Background: a three-armed plastic carrier holds a drone's motor in the middle of its duct. Its arms are partly open on top, and this part closes and stiffens them. Datum: the rotor's axis, angle 0 along the wide arm.

- Carrier's top: a hub 38 mm across, a 22 mm arm at 0° and 8 mm arms at ±135°, with 9 mm radii at their roots. The arms end at a ring of 147.8 mm inside radius.
- The narrow arms have open channels, 5.6 mm wide, from radius 25 to 145. The wide arm has 30 × 16 mm windows at radii 56, 90 and 124.
- The motor's 38 mm base stands on the part. Four 5 mm sleeves pass through on a 25 mm circle, at ±45° and ±135°.
- Leads go down a 10 mm hole at radius 30, angle 0. Cooling air passes two crossed slots, 32 × 10 mm, in the hub.
- Thrust: 25 N upward, with vibration.
- Keep it thin and light, as it lies in the airflow.
- 100 a year.

Closing the channels turns each narrow arm into a box, with this part as its upper flange. A flat plate is enough, so I rout it from 0.8 mm phenolic laminate, which is stiffer than the plastic below and doesn't conduct beside the motor's leads.

If the three arms share the thrust, each takes 8.3 N over about 129 mm, or 1.1 N m at its root. Across a depth of nearly 12 mm that is about 93 N in a flange of 8 × 0.8 mm: 15 MPa.

The outline follows hub, arms and root radii, and stops at radius 145.8. That covers the channels' ends and stays 2 mm clear of the ring's inside. The openings for sleeves, leads and air repeat the carrier's.

The plate is bonded on. A glue line is weak in peel, so a small screw goes through a 2.4 mm hole at the root of each narrow arm, at radius 21.5, just outside the motor's base.

The model, in CadQuery:

```python
"""Spider cap."""

import math
import cadquery as cq

SMALL_CLEAR = 2.4
BOND = 0.1
DUCT_R = 160
BORE_R = 149
RING_WALL = 1.2
HUB_R = 19
HUB_WAY = (32, 10)  # two crossed slots between the motor's screws let air through
STRUT_W, WIDE_STRUT_W, STRUT_ANGLE, STRUT_FILLET = 8, 22, 135, 9
CAP_SCREW_R = 21.5  # a screw at the root of each narrow strut keeps the cap from peeling
LEAD_HOLE_R, LEAD_HOLE_D = 30, 10  # motor leads go down here
CAP_T = 0.8
MOTOR_PCD = 25
MOTOR_SLEEVE_D = 5
SIDES = (1, -1)


def polar(length, angle, start=(0, 0)):
    return start[0] + length * math.cos(math.radians(angle)), start[1] + length * math.sin(math.radians(angle))


MOTOR_BOLTS = [polar(MOTOR_PCD / 2, 45 + 90 * k) for k in range(4)]
CAP_BOLTS = [polar(CAP_SCREW_R, s * STRUT_ANGLE) for s in SIDES]


def spider(thickness):
    """Ring, hub and three struts."""
    windows = cq.Workplane("XY").circle(BORE_R - RING_WALL).circle(HUB_R).extrude(thickness)
    for angle, width in ((0, WIDE_STRUT_W), (STRUT_ANGLE, STRUT_W), (-STRUT_ANGLE, STRUT_W)):
        strut = cq.Workplane("XY").center(DUCT_R / 2, 0).rect(DUCT_R, width).extrude(thickness)
        windows = windows.cut(strut.rotate((0, 0, 0), (0, 0, 1), angle))
    windows = windows.edges("|Z").fillet(STRUT_FILLET)

    body = cq.Workplane("XY").circle(DUCT_R + RING_WALL).extrude(thickness).cut(windows)
    for turn in (0, 90):
        body = body.cut(cq.Workplane("XY").slot2D(*HUB_WAY, angle=turn).extrude(thickness))
    return (
        body
        .cut(cq.Workplane("XY").pushPoints(MOTOR_BOLTS).circle((MOTOR_SLEEVE_D + BOND) / 2).extrude(thickness))
        .cut(cq.Workplane("XY").pushPoints([(LEAD_HOLE_R, 0)]).circle(LEAD_HOLE_D / 2).extrude(thickness))
    )


cap = (
    spider(CAP_T)
    .intersect(cq.Workplane("XY").circle(BORE_R - RING_WALL - 2).extrude(CAP_T))
    .cut(cq.Workplane("XY").pushPoints(CAP_BOLTS).circle(SMALL_CLEAR / 2).extrude(CAP_T))
)

result = cap
```
